Height adjustment for the yoke of a motion seat: design the vertical member, one on each side, 800 a year.

Its rear face lies on a fixed strap 15 mm wide, held by two M8 bolts that run fore-and-aft, 180 mm apart. Datum: the lower bolt. In the basic setting, a welded arm of the same section leaves the member's top at height 369, rising inward at 30° above level. From there the yoke must go at least 30 mm up and 120 mm down, in steps of about 30 mm, by moving the bolts only.

Each member takes 150 N forward from the yoke, 533 mm above the datum in the basic setting. The rider's knees pass on the inner side, so keep it no wider than 20 mm there. Indoors; riders change it with a hand tool.

The load bends the member fore-and-aft while the knees limit its width, so a narrow, deep tube fits: S235, 40 × 15 with a 2 mm wall, the 40 mm lying fore-and-aft. It is sawn, drilled and powder-coated, with its arm welded on.

A row of fourteen 8.5 mm holes at 30 mm pitch runs through the 40 mm depth. Six pitches make the 180 mm between the bolts, so any step brings two holes into line. The first hole is 44 mm above the foot.

The holes pierce the faces that carry the bending, so they decide the stress. Raised one step, the yoke's 150 N acts 383 mm above the upper bolt: 57 N m on about 1,120 mm³ net, or 51 MPa.

The top is cut at 30°, half of the 60° turn into the arm, so the two equal tubes meet all round. The length on the axis is 443 mm.

The part in CadQuery (millimetres):

```python
"""Upright, lying along x from its foot, with its outer side toward +z.

The datum, the lower bolt in the basic setting, is the second hole, at x = 74.
UPRIGHT_FROM, UPRIGHT_KNEE_Z and UPRIGHT_ROW are heights above the floor in that setting.
"""

import math
import cadquery as cq

W, H, WALL, R = 40, 15, 2, 3
M8_FREE = 8.5
ROW_PITCH = 30
UPRIGHT_FROM = 350
UPRIGHT_KNEE_Z = 793
UPRIGHT_SLOPE = 30
UPRIGHT_ROW = [394 + ROW_PITCH * k for k in range(14)]

length = UPRIGHT_KNEE_Z - UPRIGHT_FROM
end = (90 - UPRIGHT_SLOPE) / 2
lean = H * math.tan(math.radians(end))


def bar(w, h, r):
    return cq.Workplane("YZ", origin=(-H, 0, 0)).rect(w, h).extrude(length + 3 * H).edges("|X").fillet(r)


tube = bar(W, H, R).cut(bar(W - 2 * WALL, H - 2 * WALL, R - WALL))

# side view between the two saw cuts
sawn = (
    cq.Workplane("XZ")
    .polyline([(0, -H), (length - lean, -H), (length + lean, H), (0, H)])
    .close()
    .extrude(W, both=True)
)

holes = (
    cq.Workplane("XZ")
    .pushPoints([(z - UPRIGHT_FROM, 0) for z in UPRIGHT_ROW])
    .circle(M8_FREE / 2)
    .extrude(W, both=True)
)

result = tube.intersect(sawn).cut(holes)
```
